- Job: holds the little finger's side of the palm in an air-driven exercise glove for a weak hand, and leaves the rest of the palm bare for gripping.
- Datum: the cuff's front seam, on the hand's centre line.
- Cuff: 74 × 60 mm outside, corners of 26 mm; this part meets its lower quarter on that side.
- Back panel: joined along the hand's edge at mid-height, 37 mm from the centre line at the cuff, 47 mm at 29 mm forward, 56 mm at 47 mm and 59.5 mm at 65 mm.
- Wrist strap: 26 mm wide, sewn to the cuff on this side. Once the hand is in, it crosses the opening over this part's inner edge, goes round the wrist and holds the glove shut. Its hook patch, 19 mm wide, lands across the cuff's seam, 2 to 23 mm below mid-height and up to 14 mm forward.
- The hand goes in through an opening along the centre line, so this part may not cross that line.
- Keep the palm free beyond 25 mm forward on the centre line.
- Load: the finger drives try to lift the back panel off the hand; this part holds it down, together with the thumb's side.
- Worn on sweaty skin; 30,000 a year.

The panel has to follow a hand that widens by more than 20 mm between wrist and knuckles while its depth shrinks. Flat cloth would wrinkle there, so 2 mm loop-faced neoprene is pressed hot over a form, left to cool on it and then trimmed. If it were only stretched, it would spring back flat. The pile also lets a hook strap land on it.

The inner edge stops 0.3 mm short of the centre line, which leaves the opening clear. From there the front edge starts only 18 mm ahead of the cuff and sweeps forward to about 65 mm at the hand's outer edge. That bares the middle of the palm yet keeps a seam of about 70 mm to the back panel, which spreads the lift. The edge crosses the steep flank nearly squarely, so the trimming cut doesn't run out into a feather. The bends in that edge are rounded at 3 mm.

CAD program (CadQuery, mm):

```python
"""Palm panel. X points back to the wrist, and the cuff's front seam is at x = 2. The little finger's side is at -Y; Z points to the hand's back, from mid-height."""

import math
import cadquery as cq

BOND = 0.05  # gap left at the cuff's seam
CLOTH, BUTT = 2, 0.6
CUFF_W = 74
CUFF_SEAM = 2
BACK_ROWS = [(9, -37, 37, 30, 2.7, 2.7), (0, -37, 37, 30, 2.7, 2.7), (-9, -37, 37, 30, 2.7, 2.7), (-18, -40.5, 39.5, 29.2, 2.4, 5.9), (-27, -47, 42.5, 25.4, 2.1, 4.7),
             (-36, -52, 44.5, 23.3, 2.1, 3.6), (-45, -56, 47, 21, 2.3, 3.5), (-54, -58.5, 50.5, 20, 3, 3.1), (-63, -59.5, 53, 19.9, 3.6, 3), (-72, -60, 54.5, 20.7, 3.8, 2.6),
             (-81, -60.5, 55, 22.1, 3.9, 2.8), (-90, -60.5, 55.5, 23, 3.9, 3)]  # x, little finger's edge, thumb's edge, then the back's height and fullness, which this part doesn't use
PALM_DEPTHS = [(30, 2.7, 2.7), (30, 2.7, 2.7), (30, 2.7, 2.7), (29, 2.4, 2.5), (27.5, 2.3, 3.1), (25.5, 2.3, 3.4), (23, 2.3, 3), (20.5, 2.3, 2.7), (18.5, 2.3, 2.4), (16, 2.3, 2.3)]
PALM_ROWS = [(*row[:3], *depth) for row, depth in zip(BACK_ROWS, PALM_DEPTHS)]
PALM_EDGE = [(-64, -66), (-62, -53), (-49, -45), (-34, -32), (-16, 0), (-34, 34), (-38, 52)]  # front edge of the whole palm, from the little finger's side to the thumb's; it crosses the steep flanks nearly squarely
PALM_EDGE_R = 3


def dome_points(x, y0, y1, high, n0, n1, z=0):
    """A half section across X that stands on z; n is 2 for an ellipse and 5 for nearly square, on each side of y = 0."""
    points = []
    for edge, n, order in ((y1, n1, range(8)), (y0, n0, range(8, -1, -1))):
        for k in order:
            c, s = math.cos(k * math.pi / 16), math.sin(k * math.pi / 16)
            reach = (c ** n + s ** n) ** (-1 / n)
            points.append(cq.Vector(x, edge * c * reach, z + high * s * reach))
    return points


def lofted(grid):
    """A body through half sections, each given by its points."""
    sections = []
    for points in grid:
        up = cq.Vector(0, 0, (points[8].z - points[0].z) * math.pi / 16)
        dome = cq.Edge.makeSpline(points, tangents=[up, up * -1], parameters=list(range(len(points))), scale=False)
        sections.append(cq.Wire.assembleEdges([dome, cq.Edge.makeLine(points[-1], points[0])]))
    return cq.Workplane(obj=cq.Solid.makeLoft(sections))


def neighbours(items):
    return zip(items[:1] + items[:-1], items, items[1:] + items[-1:])


def hand(side, inside=False):
    """The hand's back (1) or palm (-1), or the room in it. A row is put midway between each two, on a cubic through their neighbours, so that the loft runs fair."""
    rows = BACK_ROWS if side > 0 else PALM_ROWS
    run = [[2 * a - b for a, b in zip(*rows[:2])], *rows, [2 * b - a for a, b in zip(*rows[-2:])]]
    mids = [[(9 * (b + c) - a - d) / 16 for a, b, c, d in zip(*run[k:k + 4])] for k in range(len(rows) - 1)]
    grid = [dome_points(x, y0, y1, side * high, n0, n1) for x, y0, y1, high, n0, n1 in [row for pair in zip(rows, mids) for row in pair] + rows[-1:]]
    if not inside:
        return lofted(grid)
    lining = []
    for rear, row, front in neighbours(grid):
        lining.append([])
        for (before, point, after), a, b in zip(neighbours(row), rear, front):
            inward = cq.Vector(side, 0, 0).cross(after - before).normalized()
            lining[-1].append(point + inward * (CLOTH * math.hypot(1, (b - a).dot(inward) / (b - a).x)))
        for rim in (0, -1):
            lining[-1][rim].z = -side * BUTT  # it runs through the seam's plane
    return lofted(lining)


def prism(sketch):
    return cq.Workplane("XY", origin=(0, 0, -80)).placeSketch(sketch).extrude(160)


def panel_plan(edge, radius, rear=CUFF_SEAM - BOND):
    """A panel seen from above, from the cuff's seam to its front edge."""
    corners = [(rear, -70), (edge[0][0], -70), *edge[1:-1], (edge[-1][0], 70), (rear, 70)]
    return cq.Sketch().polygon(corners + corners[:1]).vertices().fillet(radius).reset()


def palm_plan(side, rear=CUFF_SEAM - BOND):
    """The palm's wing on the little finger's side (-1) or the thumb's (1). The glove opens between them."""
    return (
        panel_plan(PALM_EDGE, PALM_EDGE_R, rear)
        .push([(0, side * (CUFF_W + BUTT / 2))])
        .rect(4 * CUFF_W, 2 * CUFF_W, mode="i")
        .reset()
    )


side = -1

result = hand(-1).cut(hand(-1, inside=True)).intersect(prism(palm_plan(side)))
```
